- Clear pane behind a grille in a steel front sheet. People look through it at high-voltage cables or transformers.
- Datum: centre of the grille. The openings are diamonds 26 across their corners, and together fill 254 × 124 mm.
- It lies against the flat inner face of the sheet.
- Room behind the sheet: 385 wide between two steel strips, and 114 above the centre, where screw heads begin.
- An internal arc may press it outward with 0.1 bar before the relief flap opens. It must not throw splinters.
- Indoors; no 2.5 mm probe may pass the grille.
- Six per lineup, 1800 a year.

An arc behind the grille rules out glass, which could throw splinters through the diamonds. Polycarbonate stays in one piece and is clear enough to see a cable by.

The pane sits inside, so pressure pushes it onto the steel rather than off its adhesive. At 0.1 bar the whole pane takes about 460 N, and the bars between the diamonds carry it. At 290 × 160 it overlaps the pattern by 18 mm on every side, which is the land for the glue, and stays well inside the strips and screws.

It is 4 mm sheet, routed to outline with 5 mm corners. A plain rectangle needs no mould, even at 1800 a year, and it has no holes from which a crack could start.

The model, in build123d:

```python
"""Grille pane."""

from build123d import *

def window(size, *centres, radius=0):
    with BuildSketch() as sketch:
        with Locations(*(centres or [(0, 0)])):
            RectangleRounded(*size, radius) if radius else Rectangle(*size)
    return sketch.sketch


def pad(sketch, axis, start, end, mode=Mode.ADD):
    """Extrudes a sketch along an axis. Its u and v are y, z along x; x, z along y; x, y along z."""
    low = min(start, end)
    plane = {"x": Plane.YZ.offset(low), "y": Plane.XZ.offset(-low), "z": Plane.XY.offset(low)}[axis]
    extrude(plane * sketch, abs(end - start), dir=[float(axis == a) for a in "xyz"], mode=mode)


wide = 290
high = 160
thick = 4
radius = 5

with BuildPart() as plate:
    pad(window((wide, high), radius=radius), "z", 0, thick)

result = plate.part
```
